Lid of a robot's round base, visible from outside and wiped with disinfectant, inside a shell rim of 191 mm radius. From its centre (x sideways, y rearward) it lies on two frame flanges, x ±67 to ±86 and y ±105, with M4 at y 0 and ±88 on x ±74. Above, four posts, 27 x 44, at (±111, -111) and (±85, 129) bring down 200 N; each has M5 at ±16 in y. Three pass cables in 17 mm grommets, the one at (-111, -111) a drain in a 14 mm seal. Hung below are a laser scanner whose 36 mm foot rises at (0, -127), M3 at x ±26, and on M4: dampers (±106, 20 and 60), shell tabs (±172, ±9), a sensor bracket (±30, -172) and a converter (-163 and -107, -53). Each damper's spring pushes up on a foot 56 mm long in y, with 50 N at rest and 80 N at full travel. Yearly need: 1,200.

A flat disc does all of this, so I cut it by laser from 4 mm 5052 aluminium, which resists the wiping and saves weight, and powder coat it dark. At 381 mm across it leaves 0.5 mm to the shell's rim all round.

The posts stand about 25 mm outside the frames' support. With 50 N on each, a strip no wider than a post bends with 1.25 N m, or 17 MPa. A damper's spring at full travel pushes up with 80 N, 32 mm outside the line of frame screws that hold the plate down: 2.6 N m over the 56 mm of its foot, or 17 MPa. The sheet yields at about 190 MPa, so bumps are no worry. The 4 mm also takes a countersunk M4 head, 9 mm across, with thickness to spare. Every screw whose head lies in this plate is countersunk and leaves a flat face to wipe.

The posts' M5 screws end in clinch nuts pressed into 6.4 mm holes. The scanner gets a 37 mm opening, half a millimetre larger all round than its foot.

CAD program (CadQuery, mm):

```python
"""Top plate."""

import cadquery as cq

TOP_PLATE_R, TOP_PLATE_T = 190.5, 4
TAB_SCREW_Y = 9
POST_BOLT = 16
POST_DUCT = 17
POST_SPOTS = [(111, -111), (-111, -111), (85, 129), (-85, 129)]
LIDAR_Y = -127
LIDAR_FOOT_D = 36
CABLE_POSTS, DRAIN_POST = [POST_SPOTS[0], *POST_SPOTS[2:]], POST_SPOTS[1]
FRAME_SCREW_X = 74
CONVERTER_SPOT = (-135, -53)
CONVERTER_SCREW_X = 28
ARM_X = 106
CLEVIS_SCREW = 20
DAMPER_Y = 40
BARB_D = 7
LIP_WALL = 3.5
SIDES = (1, -1)

M4_SUNK_SPOTS = {
    "frame to top": [(s * FRAME_SCREW_X, y) for s in SIDES for y in (-88, 0, 88)],
    "damper clevis": [(s * ARM_X, DAMPER_Y + t * CLEVIS_SCREW) for s in SIDES for t in SIDES],
    "tab to top": [(s * 172, t * TAB_SCREW_Y) for s in SIDES for t in SIDES],
    "sensor bracket": [(t * 30, -172) for t in SIDES],
    "converter": [(CONVERTER_SPOT[0] + t * CONVERTER_SCREW_X, CONVERTER_SPOT[1]) for t in SIDES],
}
LIDAR_SCREWS = [(t * 26, LIDAR_Y) for t in SIDES]
POST_SCREWS = [(x, y + t * POST_BOLT) for x, y in POST_SPOTS for t in SIDES]
CLEARANCE = {3: 3.4, 4: 4.5}
CLINCH = {5: (6.4, 8.7, 2)}  # shank, body, height
SUNK_HEAD = {3: 6.72, 4: 8.96}

top = (
    cq.Workplane("XY")
    .circle(TOP_PLATE_R)
    .extrude(TOP_PLATE_T)
    .faces(">Z")
    .workplane(origin=(0, 0, 0))
    .pushPoints([(0, LIDAR_Y)])
    .hole(LIDAR_FOOT_D + 1)
    .pushPoints(CABLE_POSTS)
    .hole(POST_DUCT)
    .pushPoints([DRAIN_POST])
    .hole(BARB_D + 2 * LIP_WALL)
    .pushPoints(POST_SCREWS)
    .hole(CLINCH[5][0])
    .pushPoints([p for points in M4_SUNK_SPOTS.values() for p in points])
    .cskHole(CLEARANCE[4], SUNK_HEAD[4], 90)
    .pushPoints(LIDAR_SCREWS)
    .cskHole(CLEARANCE[3], SUNK_HEAD[3], 90)
)

result = top
```
